This is the turning outer shell of a direct-drive lift motor. It carries the magnets round a fixed stator and the propeller on top.

Heights are from the top of the upper bearing's inner ring.

- Shaft: 20 mm, pressed in. Its 28 mm head sits at +14 and takes the lift. The part also bears on the inner ring, 27 mm across.
- Magnet ring: 133 mm outside, from −22 to +2, bonded. The air gap to the stator is only 0.5 mm.
- Fixed parts to clear: the stator's core, up to 0; its windings, a ring from 89 to 117 mm diameter and up to +4; a 50 mm boss up to −1; a 138 mm rim with its top at −27.
- Propeller hub: on top, held by four M5 screws at ±15 × ±15 mm.
- Cooling air enters from below and must leave above the windings.
- 490 N lift, 35 N·m peak, 2,300 rpm.
- 1,200 a year.

With a 0.5 mm air gap, magnet seat and shaft bore must run true to each other. So skirt, seat and bore are turned in one chucking, from 6061-T6.

The skirt is 138 mm across, flush with the fixed rim, and ends 1 mm above it. Its wall is 2.5 mm beside the magnets. It thickens to 4 mm above them, and that step stops the ring at its height.

A 4 mm top plate clears the windings by 6 mm. In the middle it grows to a hub 56 mm across and 12 mm thick, which gives the M5 screws their thread and carries lift and torque. A 26 mm nose reaches down to the inner ring and touches nothing fixed.

The 24 vents, each 6 mm, pierce the thicker part of the skirt, centred 2 mm above the windings, with about 12 mm of metal between them.

The part in CadQuery (millimetres):

```python
"""Rotor bell. z is up from the underside of the motor's base; the top of the upper bearing's inner ring is at z = 39."""

import cadquery as cq

MOTOR_D = 138
BELL_VENT_D, BELL_VENTS = 6, 24  # the bell throws the cooling air out above the windings
BEARING_6004 = (20, 42, 12)
BEARING_Z = (9, 27)
BELL_Z, BELL_TOP, BELL_PLATE, BELL_WALL, BELL_HUB_D, BELL_HUB_Z, RING_Z = 13, 53, 4, 2.5, 56, 41, (17, 41)
HUB_SCREW = 15

r, shaft, under = MOTOR_D / 2, BEARING_6004[0] / 2, BELL_TOP - BELL_PLATE
foot = BEARING_Z[1] + BEARING_6004[2]

bell = (
    cq.Workplane("XZ")
    .polyline([
        (shaft, foot), (shaft + 3, foot), (shaft + 3, BELL_HUB_Z), (BELL_HUB_D / 2, BELL_HUB_Z), (BELL_HUB_D / 2, under), (r - BELL_WALL - 1.5, under),
        (r - BELL_WALL - 1.5, RING_Z[1]), (r - BELL_WALL, RING_Z[1]), (r - BELL_WALL, BELL_Z + 0.5), (r - BELL_WALL + 0.5, BELL_Z), (r, BELL_Z),
        (r, BELL_TOP - 2), (r - 2, BELL_TOP), (shaft + 0.5, BELL_TOP), (shaft, BELL_TOP - 0.5),
    ])
    .close()
    .revolve(360, (0, 0, 0), (0, 1, 0))
    .faces(">Z")
    .workplane(origin=(0, 0, BELL_TOP))
    .rarray(2 * HUB_SCREW, 2 * HUB_SCREW, 2, 2)
    .hole(5)
)

vent = cq.Solid.makeCylinder(BELL_VENT_D / 2, 6, cq.Vector(0, 0, 0), cq.Vector(-1, 0, 0))
vents = (
    cq.Workplane("XY", origin=(0, 0, (RING_Z[1] + under) / 2))
    .polarArray(r, 180 / BELL_VENTS, 360, BELL_VENTS)
    .eachpoint(lambda loc: vent.moved(loc), useLocalCoordinates=True)
)

result = bell.cut(vents)
```
